The roof of a bench-top fume enclosure closes the top and locates a lift-off filter. Positions are sideways from the centre and forward from the side walls' rear edge.

- It rests on two side walls, 780 mm over their outer faces, running from 0 to 454 mm.
- Knobs on the walls begin 44 mm below the roof's top; stay above them.
- The filter's foot, 701 × 372 mm with 16 mm corners, drops through on to a pan welded underneath. Its centre is at 221 mm. One person lowers it, half blind.
- A control box takes M4 screws from above at 0 and ±360, 464 forward.
- Its front cover takes M4 screws from below at ±250, 491 forward, against a surface 30 mm below the roof's top. An earth stud stands there at 290.
- Side covers need an M4 stud at ±337, 434.5 forward, and an M4 thread at ±337, 7.5 forward.
- Wires pass at (260, 426) and (368, 24), through 12 mm holes.

Most of the brief is threads and edges on one flat surface, so the roof is a single 1.5 mm galvanised sheet, laser-cut, bent and powder-coated. No tool has to be paid for.

Skirts 35 mm deep hang outside the walls at the sides and rear; they stiffen the sheet and end above the knobs. At the front the sheet drops 30 mm and turns forward in a 24 mm lip, which gives the front cover its screws and the earth stud its place.

The window is 711 × 382 mm. Its edges are bent up into a curb 12 mm high that leans outward by 30°, so a filter set down slightly off slides into place, with 2 mm of play a side at the bottom. The curb stops short of the corners, where the foot is round.

Seven 5.4 mm holes take self-clinching M4 nuts, so no thread is cut in thin sheet. Three 4 mm holes take studs.

CAD program (CadQuery, mm):

```python
"""Roof. Its skirts hang outside the panels; a flared curb round its window leads the cassette in."""

from math import radians, tan
import cadquery as cq

SIDES = (-1, 1)
STEEL = 1.5
CLINCH = {4: (5.4, 7.9, 2), 6: (8.7, 11, 4)}  # self-clinching nuts: shank, body, height
GROMMET_HOLE = 12
STUD_HOLE = 4
WIDTH = 780
ROOF_W, ROOF_REAR, ROOF_FRONT, SKIRT, CHIN_DROP, CHIN_LIP = 800, 2, -478, 35, 30, 24
CURB_H, CURB_PLAY, LEAD_IN = 12, 2, 30
LAMP_WAY, PROBE_WAY = (260, -426), (368, -24)  # where their wires pass the roof
COLUMN_Y = -221
FOOT_L = 701
FOOT_W = 372
FOOT_R = 16
COVER_W = 414
COVER_HOLES = [(-53, s * (COVER_W / 2 + 6.5)) for s in SIDES]
COVER_PINS, COVER_NUTS = ([(s * (WIDTH / 2 + x), COLUMN_Y + y) for s in SIDES] for x, y in COVER_HOLES)
UNIT_Y = -445
UNIT_SCREWS = [(x, -19) for x in (-360, 0, 360)]
*CHIN_SCREWS, ROOF_EARTH_AT = [(x, -491) for x in (-250, 250, 290)]


def beside(points, t):
    """The polyline that runs t to the left of the given one."""
    points = [cq.Vector(*p) for p in points]
    normals = [cq.Vector(0, 0, 1).cross((b - a).normalized()) for a, b in zip(points, points[1:])]
    return [
        (p + (a + b) * (t / (1 + a.dot(b)))).toTuple()
        for p, a, b in zip(points, normals[:1] + normals, normals + normals[-1:])
    ]


def folded(points, t=STEEL):
    """The section of bent sheet that lies to the left of the points."""
    back = beside(points, t)
    section = cq.Sketch().polygon([*points, *back[::-1], points[0]])
    for a, b, c, behind in zip(points, points[1:], points[2:], back[1:]):
        a, corner, c = cq.Vector(*a), cq.Vector(*b), cq.Vector(*c)
        outer, inner = (b, behind) if (corner - a).cross(c - corner).z > 0 else (behind, b)
        section = section.reset().vertices(cq.selectors.NearestToPointSelector(outer)).fillet(2 * t)
        section = section.reset().vertices(cq.selectors.NearestToPointSelector(inner)).fillet(t)
    return section.reset()


def tab(angle, height, width):
    """Bent up by angle out of a sheet under z = 0, from a window toward -x; the bend begins at x = 0."""
    corner = -2 * STEEL * tan(radians(angle / 2))
    section = folded([(corner + (height + STEEL) * tan(radians(angle - 90)), height), (corner, -STEEL), (1, -STEEL)])
    return cq.Workplane("XZ", origin=(0, width / 2, 0)).placeSketch(section).extrude(width)


bend, lip_z = 2 * STEEL, STEEL - CHIN_DROP
depth, middle = ROOF_REAR - ROOF_FRONT, (ROOF_REAR + ROOF_FRONT) / 2
window = [size + 2 * (CURB_PLAY + bend) for size in (FOOT_L, FOOT_W)]

lengthwise = folded(
    [(ROOF_REAR, -SKIRT), (ROOF_REAR, 0), (ROOF_FRONT, 0), (ROOF_FRONT, lip_z), (ROOF_FRONT - CHIN_LIP, lip_z)]
)
crosswise = folded([(ROOF_W / 2, -SKIRT), (ROOF_W / 2, 0), (-ROOF_W / 2, 0), (-ROOF_W / 2, -SKIRT)])
roof = (
    cq.Workplane("YZ", origin=(-ROOF_W / 2 + bend + 1, 0, 0))
    .placeSketch(lengthwise)
    .extrude(ROOF_W - 2 * (bend + 1))
)
roof = roof.union(
    cq.Workplane("XZ", origin=(0, ROOF_REAR - bend - 1, 0))
    .placeSketch(crosswise)
    .extrude(depth - 2 * (bend + 1))
)
roof = roof.union(  # the side skirts close the corners
    cq.Workplane("XY", origin=(0, middle, -SKIRT))
    .pushPoints([(s * (ROOF_W - STEEL) / 2, 0) for s in SIDES])
    .box(STEEL, depth, SKIRT - bend - 1.5, centered=(True, True, False))
)

roof = roof.cut(cq.Workplane("XY", origin=(0, COLUMN_Y, 0)).box(*window, bend))
for k in range(4):
    across, run = window[k % 2], window[1 - k % 2]
    roof = roof.union(
        tab(90 + LEAD_IN, CURB_H, run - 3 * FOOT_R)
        .translate((across / 2, 0, 0))
        .rotate((0, 0, 0), (0, 0, 1), 90 * k)
        .translate((0, COLUMN_Y, 0))
    )

top = cq.Workplane("XY")
result = (
    roof.copyWorkplane(top)
    .pushPoints([(x, UNIT_Y + y) for x, y in UNIT_SCREWS] + CHIN_SCREWS + COVER_NUTS)
    .hole(CLINCH[4][0])
    .copyWorkplane(top)
    .pushPoints([*COVER_PINS, ROOF_EARTH_AT])
    .hole(STUD_HOLE)
    .copyWorkplane(top)
    .pushPoints([LAMP_WAY, PROBE_WAY])
    .hole(GROMMET_HOLE)
)
```
